At each upper corner of an oil tank a square frame sits over a rounded corner post, and oil could escape through the gap between them. We need a small piece that shuts it. One design should serve all four corners, 2,400 pieces a year.

Take as datum the upright line where the inner faces of the two frame legs meet. The legs run off at right angles and rise 49 mm above the post's top. The post is 3 mm thick, with its outer faces against the legs and an outside corner radius of 13 mm. The piece lies on the post's top.

At one corner a thermometer pocket, 16 mm in diameter, hangs down past this level. Its axis is 34.75 mm from one leg and 32.75 mm from the other. It arrives with the cover, lowered by crane, so leave it some room.

The oil is hot, and its pressure may reach 0.3 bar.

Only a sliver of about 36 mm² is open between the square frame and the 13 mm radius, so pressure loads the plate with about 1 N. What matters is a sound weld all round and room for the pocket.

The plate runs 36 mm along each frame leg, well past the end of the curve at 13 mm, so its seams finish where post and frame already touch. Its ends are 6 mm wide: 3 mm lie on the post and 3 mm project inside as a ledge for the weld.

A square plate of 36 mm would cover the place where the pocket hangs. The inner corner is therefore cut off on the diagonal, which leaves 10 mm beside the pocket when the cover comes down. The outline is symmetrical, so the same piece fits every corner either way up.

It is laser-cut from 5 mm S235, welded in and painted with the tank.

CAD program (build123d, mm):

```python
"""Frame gusset. Shuts the frame's square corner over the round post"""

from build123d import *

gusset_leg, gusset_toe = 36, 6
frame_t = 5


def outline(corners, plane=Plane.XZ):
    """A closed outline through (u, v) corners; a third number rounds that corner."""
    with BuildSketch(plane) as sketch:
        with BuildLine():
            Polyline(*[c[:2] for c in corners], close=True)
        make_face()
        for u, v, radius in (c for c in corners if len(c) == 3):
            fillet(sketch.vertices().sort_by_distance((u, v, 0))[0], radius)
    return sketch.sketch


with BuildPart() as gusset:
    extrude(outline([(0, 0), (-gusset_leg, 0), (-gusset_leg, -gusset_toe), (-gusset_toe, -gusset_leg), (0, -gusset_leg)], Plane.XY), frame_t)

result = gusset.part
```
